On a mower, four wheel hubs and one belt pulley slide onto 20 mm shafts and are each held by a bolt in the shaft's end. One common part goes under all five bolts, so 2,000 are needed a year. The shafts stop 2 mm short of the hub's or pulley's face, whose bore opens to 21 mm, with a keyway reaching 12.8 mm from the centre. The hub's flat face is 42 mm across. The wheel bolts are M10 with a 22.3 mm flange; the pulley's is M8 with an 18 mm flange, tightened to 20 N m, or about 12.5 kN. The part must not let the bolts work loose, and it lives in wet grass and mud.

A plain disc does all five jobs, so one part number serves them. It is laser-cut from 4 mm S235 plate, 46 mm across, with an 11 mm hole.

The hole clears the M10 bolts. Round the M8 it leaves 3 mm, so the disc may sit 1.5 mm off centre, but at 46 mm it still covers bore and keyway.

The disc must be thick enough for both bolts. The M8's 18 mm flange is smaller than the 21 mm bore mouth, so the disc has to bridge the difference. Round the flange, 12.5 kN over π × 18 × 4 mm gives 55 MPa in shear. Bending is the harder test. Spread evenly under the flange, the load acts 7.4 mm from the centre on average, and the bore's edge carries it at 10.5 mm, a lever of 3.1 mm. Across a diameter that makes 12,500 × 3.1 / π = 12,300 N mm on 46 − 11 = 35 mm of steel, or 132 MPa on average against a yield of 235 MPa. The hole's edge takes more and may yield a little as the bolt is tightened, but the whole section gives way only at 235 × 35 × 4² / 4 = 32,900 N mm, so 4 mm holds. The M10's flange reaches past the bore's edge, but the bolt pulls twice as hard: about 25 kN at the usual 50 N m. Spread evenly, its load acts 8.6 mm from the centre, a lever of 1.9 mm. That makes 25,000 × 1.9 / π = 15,100 N mm, or 162 MPa on average, so the wheel bolts set the thickness, and 4 mm holds there too.

Paint under a bolt creeps and lets the tension go. I therefore tumble the edges smooth and use a thin black zinc flake coat, which resists rust and stays put under the head.

The model, in CadQuery:

```python
"""Retainer."""

import cadquery as cq

RETAINER_D, RETAINER_HOLE = 46, 11
DECK_T = 4

result = (
    cq.Workplane("XY")
    .circle(RETAINER_D / 2)
    .circle(RETAINER_HOLE / 2)
    .extrude(DECK_T)
)
```
